This cover closes a toy drone from below and holds its battery. Datum: floor under the rotor centre, nose toward -y, mm. The frame's 30 x 50 rim lies at z = 11; its screw posts end at z = 12.7, at x = ±24.2 and y = ±28.8, for 1.4 mm screws. The battery module, 23 wide and 9 high, lies from y = -11 to 34 with its top at z = 9.9. It slides out toward the tail by hand, without tools. It has side notches 1.2 deep from y = -9 to -5.8, and a 1.7 bevel on its lower edge at -x, which must prevent wrong insertion. A 9 x 3.2 connector stands at y = -13.6, from z = 0.9 to 7.5, its two blades pointing aft at 5 mm pitch. A 3 mm push button works at (8.2, -20.2), and a sensor looks down at (-8.8, -19.9). The craft lands on this part. 100,000 a year, without mould slides.

Holding the battery without a door calls for springs, so I mould the latches into the cover, in PP with 0.9 mm walls.

The bay leaves the module 0.2 mm a side. Each latch is 1.6 mm thick and hooks 0.9 mm behind the module's side; bending it that far over about 11 mm strains it by 1.5 x 1.6 x 0.9 / 11.2² = 1.7%. A 45° ramp lets a firm pull open it, and a 33° ramp eases insertion. The latches stay 0.9 mm off the floor, so a landing can't jam them.

Two rails hold the module's nose down and guide it onto the blades. They lie over windows in the bay's floor, through which the mould reaches them without slides. A wedge in one corner matches the bevel and stops a module that is turned over.

Cups rise into the frame at the four posts and hide the screw heads. A pocket takes the connector, a sleeve guides the button, and a 5.2 mm window serves the sensor.

The model, in CadQuery:

```python
"""Belly cover."""

import math
import cadquery as cq

WING_POST = 24.2
SPINE_POST = 28.8
ROTORS = [("front", SPINE_POST, 270), ("left", WING_POST, 0), ("rear", SPINE_POST, 90), ("right", WING_POST, 180)]
SHELL = 0.9  # PP: belly cover
PACK_SKIN = 1.05
DRAFT = 0.6
CLEAR_D = 1.6
TRAY_W, TRAY_L, TRAY_R = 30, 50, 2.5
SEAM = 11
ROOT_W = 7.6
SWITCH_AT = (8.2, -20.2)
FLOW_AT = (-8.8, -19.9)  # its 42 degree view passes the bay's nose
PACK_W = 23
PACK_NOSE = -11
PACK_KEY = 1.7  # one lower edge is bevelled, so that it enters the bay one way only
NOTCH = (-9, -5.8, 1.2)  # from y, to y, deep
JACK = (9, 5, 5)  # the socket in its nose
BLADE_PITCH = 5
CONTACT = (0.8, 4, 2.4)  # thick, long inside the socket, high
PACK_FLOOR = SHELL + PACK_SKIN  # the module lies on the bay's floor
CONNECTOR_T = 3.2
CONNECTOR_PLAY = 0.05  # in its pocket, a side
CONNECTOR_Y = PACK_NOSE - SHELL - 2 * CONNECTOR_PLAY - CONNECTOR_T / 2
COVER_Z = SEAM - SHELL
BAY_GAP = 0.2
BAY_HALF = PACK_W / 2 + BAY_GAP
BAY_REAR = 19.5
RAIL_X, RAIL_END = (6.5, 9.7), 8.5  # two rails, each over a window in the bay's floor, hold the module's nose down and guide it onto the blades
RAIL_LEAD_IN = (1.5, 0.5)  # long, high
BLADE_SLOT_W = BLADE_PITCH + CONTACT[0] + 0.6
BRACE = (14, 20)  # the flange runs out from this y to this x, round the latches' windows, to the wing arms' posts
CUP_D, CUP_BORE, CUP_TOP = 5.6, 3.2, 12.7
FOOT_D, FOOT_Z = 6.4, 6.5
LATCH_ROOT, LATCH_TIP, LATCH_T = 3.5, NOTCH[0], 1.6  # one on each side
LATCH_LOW, LATCH_TOP = SHELL, 9.8  # it stands clear of the floor on which the craft lands
LATCH_BARB = 1.1  # deep
LATCH_RAMPS = (1.1, 0.3, 1.7)  # lengths of its holding ramp (45 degrees), crest and lead-in (33 degrees)
BUTTON_D = 3
BUTTON_SLEEVE_TOP = 12.7
WINDOW_D = 5.2


def lean(height, angle=DRAFT):
    """How far a drafted wall moves in over its height."""
    return height * math.tan(math.radians(angle))


def polar(angle, r):
    return round(r * math.cos(math.radians(angle)), 3), round(r * math.sin(math.radians(angle)), 3)


def pin(d, wide_at, narrow_at, at=(0, 0), angle=DRAFT):
    """A drafted upright pin, d across at the height wide_at."""
    height = abs(narrow_at - wide_at)
    up = 1 if narrow_at > wide_at else -1
    return cq.Workplane(obj=cq.Solid.makeCone(d / 2, d / 2 - lean(height, angle), height, cq.Vector(*at, wide_at), cq.Vector(0, 0, up)))


def block(x0, x1, y0, y1, wide_at, narrow_at, r=0.0, angle=DRAFT, end_r=0.0):
    """A drafted upright block with corner radius r, at its full size at the height wide_at; end_r rounds its narrow end."""
    up = narrow_at > wide_at
    profile = cq.Sketch().rect(x1 - x0, y1 - y0)
    if r:
        profile = profile.vertices().fillet(r).reset()
    plane = cq.Plane(((x0 + x1) / 2, (y0 + y1) / 2, wide_at), (1, 0, 0), (0, 0, 1 if up else -1))
    drafted = cq.Workplane(plane).placeSketch(profile).extrude(abs(narrow_at - wide_at), taper=angle)
    if end_r:
        drafted = drafted.faces(">Z" if up else "<Z").edges().fillet(end_r)
    return drafted


def key_wedge(x, z, size, y0, y1):
    """Fills the lower corner (x, z) on the right-hand side, from y0 to y1."""
    return (
        cq.Workplane("XZ", origin=(0, y1, 0))
        .polyline([(x - 0.3, z - 0.3), (x + size + 0.3, z - 0.3), (x - 0.3, z + size + 0.3)])
        .close()
        .extrude(y1 - y0)
    )


def bay_room():
    return block(-BAY_HALF - lean(SEAM), BAY_HALF + lean(SEAM), PACK_NOSE - lean(SEAM), BAY_REAR + 1, SEAM, SHELL, 0.6, end_r=BAY_GAP)


def latch_windows():
    """They free the latches from the bay's walls and floor, and from the flange above them."""
    return [block(*sorted((side * (BAY_HALF - LATCH_BARB - 0.9), side * (BAY_HALF + LATCH_T + 0.4))), LATCH_TIP - 1.1, LATCH_ROOT, SEAM, 0, 1) for side in (1, -1)]


def rail_windows():
    return [block(*sorted((side * (RAIL_X[0] - 0.4), side * (BAY_HALF + 2 * lean(SEAM)))), PACK_NOSE - 2 * lean(SEAM), RAIL_END + 0.4, 0, COVER_Z, 0.3) for side in (1, -1)]


def connector_pocket(wall=0.0):
    """Ahead of the bay's front wall; with a wall, its outside."""
    x, y = (size / 2 + CONNECTOR_PLAY + lean(SEAM - SHELL) + wall for size in (JACK[0], CONNECTOR_T))
    r = max(wall + 0.1, lean(SEAM - SHELL) + 0.01)  # the draft must not use up the corners
    return block(-x, x, CONNECTOR_Y - y, CONNECTOR_Y + y, SEAM, SHELL - wall, r)


def blade_slot():
    """The connector's blades come down through the bay's front wall."""
    return block(-BLADE_SLOT_W / 2, BLADE_SLOT_W / 2, CONNECTOR_Y, PACK_NOSE + 1, SEAM, PACK_FLOOR, 0.6)


def make_belly_cover():
    outer, tab = BAY_HALF + SHELL, ROOT_W / 2

    hold, crest, lead = LATCH_RAMPS
    latch = (
        cq.Workplane("XY", origin=(0, 0, LATCH_LOW))
        .polyline([
            (BAY_HALF, LATCH_ROOT + 0.5),
            (BAY_HALF, LATCH_TIP + hold + crest + lead),
            (BAY_HALF - LATCH_BARB, LATCH_TIP + hold + crest),
            (BAY_HALF - LATCH_BARB, LATCH_TIP + hold),
            (BAY_HALF, LATCH_TIP),
            (BAY_HALF + LATCH_T, LATCH_TIP),
            (BAY_HALF + LATCH_T, LATCH_ROOT + 0.5),
        ])
        .close()
        .extrude(LATCH_TOP - LATCH_LOW, taper=DRAFT)
        .mirror("YZ", union=True)
    )

    # each latch's root runs out into the wall
    thick = BAY_HALF + LATCH_T + 0.4
    root = (
        cq.Workplane("XY")
        .polyline([
            (BAY_HALF, LATCH_ROOT - 0.5),
            (thick, LATCH_ROOT - 0.5),
            (thick, RAIL_END + 1),
            (outer, BAY_REAR - 2),
            (BAY_HALF, BAY_REAR - 2),
        ])
        .close()
        .extrude(COVER_Z, taper=DRAFT)
        .mirror("XY")  # its narrow end is the lower one
        .translate((0, 0, COVER_Z))
        .mirror("YZ", union=True)
    )

    # from the front wall to behind the latches' roots
    (inner, edge), front = RAIL_X, PACK_NOSE - SHELL / 2
    long, high = RAIL_LEAD_IN
    lead_in = (
        cq.Workplane("YZ")
        .polyline([(RAIL_END - long, COVER_Z), (RAIL_END, COVER_Z), (RAIL_END, COVER_Z + high)])
        .close()
        .extrude(BAY_HALF + lean(SEAM))
    )
    rails = (
        cq.Workplane("XY", origin=(0, 0, COVER_Z))
        .polyline([(inner, front), (edge, front), (edge, LATCH_ROOT), (outer, LATCH_ROOT), (outer, RAIL_END), (inner, RAIL_END)])
        .close()
        .extrude(SHELL)
        .cut(lead_in)
        .mirror("YZ", union=True)
    )

    half = [(TRAY_W / 2, -BRACE[0] - 2), (BRACE[1], -2 * tab), (WING_POST - 1, -tab), (WING_POST - 1, tab), (BRACE[1], 2 * tab), (TRAY_W / 2, BRACE[0])]
    cover = (
        cq.Workplane("XY", origin=(0, 0, COVER_Z))
        .polyline(half + [(-x, y) for x, y in reversed(half)])
        .close()
        .extrude(SHELL)
    )
    for width, length, r in (
        (TRAY_W, TRAY_L, TRAY_R),
        (2 * WING_POST + ROOT_W, ROOT_W, tab - 0.3),
        (ROOT_W, 2 * SPINE_POST + ROOT_W, tab - 0.3),
    ):
        cover = cover.union(block(-width / 2, width / 2, -length / 2, length / 2, COVER_Z, SEAM, r, angle=0))

    cover = (
        cover
        .union(block(-outer - lean(SEAM), outer + lean(SEAM), PACK_NOSE - SHELL - lean(SEAM), BAY_REAR + 4, COVER_Z, 0, 1.5))
        .cut(block(-TRAY_W, TRAY_W, BAY_REAR - lean(SEAM), TRAY_L, -0.5, COVER_Z))
        .union(root)
        .union(connector_pocket(SHELL))
    )
    for room in (bay_room(), *latch_windows(), *rail_windows(), connector_pocket(), blade_slot()):
        cover = cover.cut(room)
    cover = (
        cover
        .union(latch)
        .union(rails)
        .union(key_wedge(-BAY_HALF, SHELL, PACK_KEY - 0.1, RAIL_END + 0.6, BAY_REAR - 0.2))
    )

    for name, post, angle in ROTORS:  # cups that locate in the arm roots and hide the screw heads
        at = polar(angle, post)
        cover = cover.union(pin(CUP_D, SEAM, CUP_TOP, at, angle=8))
        if name != "rear":  # the battery passes under the rear one
            cover = cover.union(pin(FOOT_D, COVER_Z, FOOT_Z, at, angle=5))
        cover = cover.cut(pin(CUP_BORE + 0.5, FOOT_Z, CUP_TOP - SHELL, at, angle=3))
        cover = cover.cut(cq.Workplane("XY").center(*at).circle(CLEAR_D / 2).extrude(CUP_TOP))

    return (
        cover
        .union(pin(BUTTON_D + 0.4 + 2 * SHELL, SEAM, BUTTON_SLEEVE_TOP, SWITCH_AT))
        .cut(pin(BUTTON_D + 0.4, BUTTON_SLEEVE_TOP, COVER_Z, SWITCH_AT))
        .cut(pin(WINDOW_D, COVER_Z, SEAM, FLOW_AT, angle=10))
    )


result = make_belly_cover()
```
